Three of these idlers carry the output torque of a robot joint, so 3,000 a year are needed. Each runs at 14.4 mm from the joint's axis between a 15-tooth sun, shifted 0.2 outward, and a fixed 57-tooth ring, shifted 0.2 inward, both of module 0.8 and 25° pressure angle with teeth thinned by 0.025 mm. It turns on two caged needle sets side by side, 10 mm outside and 8 mm long each, between hardened washers 16.2 mm apart, in a 21.6 mm pocket of its carrier. At peak each mesh carries 2.5 kN and the needles 5 kN. Backlash in a mesh may be 0.04 mm, and everything is greased.

The ring leaves room for (57 - 15) / 2 = 21 teeth. They are shifted 0.2 inward to match the sun, which makes the tip circle 18.08 mm. I use the whole length of the needles for the face, 16 mm, and keep 0.1 mm to the washer on each side.

With 2.5 kN on that face, the contact stress against the sun is about 2,000 MPa, so the gear is hobbed from 16MnCr5 and case-hardened 0.35 mm deep. The needles run straight in the bore, which is ground to 10.012 mm for 0.012 mm of play. Under the tooth roots 2.2 mm of wall remains, enough for a tough core between the two hard skins.

Thinned like its neighbours, this gear would give 0.05 mm of backlash. I take only 0.007 mm off its teeth, and each mesh comes to 0.032 mm.

CAD program (build123d, mm):

```python
"""Output planet."""

from collections import namedtuple
from math import acos, cos, degrees, pi, radians, sin, tan
from build123d import *

LEAD_IN = 0.3
EDGE = 0.2
OUTPUT_NEEDLES = (7, 10, 8)
OUTPUT_NEEDLE_PLAY = 0.012
Gear = namedtuple("Gear", "module teeth shift thinning pitch tip root")


def spur(module, teeth, shift, thinning):
    tip = module * (teeth + 2 + 2 * shift)
    return Gear(module, teeth, shift, thinning, module * teeth, tip, tip - 4.5 * module)


def stage(module, sun, planet, planet_thinning):
    """Sun, planet, and the gaps of the ring taken as teeth."""
    return spur(module, sun, SHIFT, THINNING), spur(module, planet, -SHIFT, planet_thinning), spur(module, sun + 2 * planet, -SHIFT, -THINNING)


PRESSURE_ANGLE = 25
SHIFT = 0.2  # outward on the suns, inward on planets and rings
THINNING = 0.025  # off each tooth
OUTPUT_PLANET_THINNING = 0.007  # these teeth set the backlash: under 15 arcmin at the output, with the needles' play
SECOND_SUN, OUTPUT_PLANET, OUTPUT_RING = stage(0.8, 15, 21, OUTPUT_PLANET_THINNING)
OUTPUT_WIDTH = 2 * OUTPUT_NEEDLES[2]
OUTPUT_PLANET_BORE = OUTPUT_NEEDLES[1] + OUTPUT_NEEDLE_PLAY
BODY_D = 96
OUTPUT_PLANET_OUTSIDE = [(OUTPUT_PLANET.tip, 0, EDGE), (OUTPUT_PLANET.tip, OUTPUT_WIDTH, EDGE)]
OUTPUT_PLANET_INSIDE = [(OUTPUT_PLANET_BORE, 0, LEAD_IN), (OUTPUT_PLANET_BORE, OUTPUT_WIDTH, LEAD_IN)]


def polar(radius, angle):
    return radius * cos(radians(angle)), radius * sin(radians(angle))


def half_section(outside, inside):
    """The face between two turned outlines, with their chamfers, to be revolved about Z."""
    corners = outside + inside[::-1]
    with BuildSketch(Plane.XZ) as section:
        Polygon(*[(d / 2, z) for d, z, *_ in corners], align=None)
        for d, z, size in (corner for corner in corners if len(corner) == 3):
            chamfer(section.vertices().sort_by_distance((d / 2, z, 0))[0], size)
    return section.sketch


def gear_outline(gear, tip_d, turn=0, crown=0):
    """Spur teeth out to tip_d, the first one on +X; each flank is two arcs through five points of the involute, and ends crown below a rounded tip."""
    pressure = radians(PRESSURE_ANGLE)
    base, root, tip = gear.pitch * cos(pressure) / 2, gear.root / 2, tip_d / 2
    at_base = (pi / 2 + 2 * gear.shift * tan(pressure) - gear.thinning / gear.module) / gear.teeth + tan(pressure) - pressure
    start = max(base, root)
    radii = [start + (tip - crown - start) * (k / 4) ** 2 for k in range(5)]
    flank = [(r, degrees(at_base - tan(acos(base / r)) + acos(base / r))) for r in radii]
    foot, land, pitch = flank[0][1], flank[-1][1], 360 / gear.teeth
    with BuildLine() as tooth:
        for side in (-1, 1):
            if root < base:
                Line(polar(root, side * foot), polar(base, side * foot))
            for stretch in (flank[:3], flank[2:]):
                ThreePointArc(*[polar(r, side * half) for r, half in stretch])
        ThreePointArc(polar(tip - crown, -land), (tip, 0), polar(tip - crown, land))
        CenterArc((0, 0), root, foot, pitch - 2 * foot)
    with BuildSketch() as outline:
        make_face([edge.rotate(Axis.Z, turn + k * pitch) for k in range(gear.teeth) for edge in tooth.edges()])
    return outline.sketch


gear = OUTPUT_PLANET
outside = OUTPUT_PLANET_OUTSIDE
inside = OUTPUT_PLANET_INSIDE

with BuildPart() as wheel:
    revolve(half_section(outside, inside), Axis.Z)
    extrude(gear_outline(gear, gear.tip + EDGE / 2), amount=BODY_D, dir=(0, 0, 1), both=True, mode=Mode.INTERSECT)

result = wheel.part
```
